The computer and power electronics of a field sensing rig need a weatherproof home, IP65. Design its body; the door is somebody else's. Twelve a year.

Datum: the centre of the back's outer face. Four M6 screws hold the body from behind, 100 mm left and right, 126 mm up and down. Each turns into the blind thread of a stand-off, 16 mm across, that is welded all round over its hole inside the back. The stand-offs' studs carry an equipment plate, 268 wide and 272 high, with units that reach 100 mm forward of the datum.

The door closes over the front. Its foam gasket is 6 mm thick and starts 149 mm from the datum plane. The door's latch pulls on an M6 screw in the left wall, at mid-height, 123.5 mm forward, which turns into a tapped boss welded inside. The door's two hinge knuckles are welded to the right wall.

Twelve cable glands and a vent, all M16 with nuts 25.4 mm across corners, must leave downward. A beam passes 164 mm above the datum.

Filled it weighs 8 kg and sees 3 g. It gives off 47 W and stands in the sun.

Water must find no seam, so the body is one tray: a back with four walls folded up, and the four corners welded shut. At twelve a year, laser and press brake need no tool of their own. DC01 steel, 1.5 mm thick, folds tightly and welds easily. It is coated after welding.

Outside it is 286 mm square and 151 mm deep. That leaves 7.5 mm beside the equipment plate and 5.5 mm above and below. The front edge sinks 2 mm into the gasket, a third of its thickness.

All 13 cable and vent holes, 16.3 mm wide, are in the floor, where rain can't stand on them. They lie in staggered rows, at least 32 mm apart, so the nuts can turn. Four 6.6 mm holes in the back and one in the left wall take the mounting and latch screws. The blind stand-offs seal the four. To seal the fifth, the boss is welded all round and its screw set in thread lock. Stand-offs, boss and hinge knuckles are welded on before the coating.

The skin has about 0.34 m2. At 6 W/m2K, 47 W warms the inside by 23 K. The temperature in full sun is to be tested.

CAD program (CadQuery, mm):

```python
"""Enclosure. The origin is the brief's datum; x points right, y up and z forward, to the open front.

BOX_Y, DOOR_Y and the second figures of GLANDS and VENT_AT count from another point of the rig:
BOX_Y[1] less each gives its distance forward of the datum.
"""

import math
import cadquery as cq

BOX_W = 286
BOX_Y = (96, 247)
BOX_T = 1.5
DOOR_Y = 90.5
STRAP_X = 100
BOX_BOLT_Z = 126
GLANDS = [(x, y) for y in (140, 180) for x in (-100, -50, 0, 50, 100)] + [(125, 160), (75, 160)]
VENT_AT = (-125, 160)
CLEAR = {3: 3.4, 4: 4.5, 5: 5.5, 6: 6.6, 8: 9, 10: 11}
SIDES = (1, -1)

BOX_DEPTH = BOX_Y[1] - BOX_Y[0]
DOOR_FACE = BOX_Y[1] - DOOR_Y
CAM_DEPTH = 36
CATCH_Z = DOOR_FACE - CAM_DEPTH + 3
BOX_BOLTS = [(side * STRAP_X, way * BOX_BOLT_Z) for side in SIDES for way in SIDES]


def tray(half, depth):
    """A square of sheet with four walls folded up; the corner seams are then welded shut"""
    inner, radius = half - 2 * BOX_T, 2 * BOX_T
    diagonal = math.sqrt(0.5)
    bend = (
        cq.Workplane("YZ", origin=(0, -inner, radius))
        .moveTo(0, -radius)
        .threePointArc((-radius * diagonal, -radius * diagonal), (-radius, 0))
        .lineTo(-BOX_T, 0)
        .threePointArc((-BOX_T * diagonal, -BOX_T * diagonal), (0, -BOX_T))
        .close()
        .extrude(inner, both=True)
    )
    side = inner + 1.3
    wall = (
        cq.Workplane("XZ", origin=(0, BOX_T - half, radius))
        .polyline([(-inner, 0), (inner, 0), (side, 3), (side, depth - radius), (-side, depth - radius), (-side, 3)])
        .close()
        .extrude(BOX_T)
    )
    flange = bend.union(wall)

    body = cq.Workplane("XY").rect(2 * inner, 2 * inner).extrude(BOX_T)
    for k in range(4):
        body = body.union(flange.rotate((0, 0, 0), (0, 0, 1), 90 * k))
    return body


box = (
    tray(BOX_W / 2, BOX_DEPTH)
    .copyWorkplane(cq.Workplane("XY"))
    .pushPoints(BOX_BOLTS)
    .circle(CLEAR[6] / 2)
    .cutBlind(BOX_T)
    .copyWorkplane(cq.Workplane("XZ", origin=(0, -BOX_W / 2, 0)))
    .pushPoints([(x, BOX_Y[1] - y) for x, y in [*GLANDS, VENT_AT]])
    .circle(16.3 / 2)
    .cutBlind(-BOX_T)
    .copyWorkplane(cq.Workplane("YZ", origin=(-BOX_W / 2, 0, 0)))
    .pushPoints([(0, CATCH_Z)])
    .circle(CLEAR[6] / 2)
    .cutBlind(BOX_T)
)

result = box
```
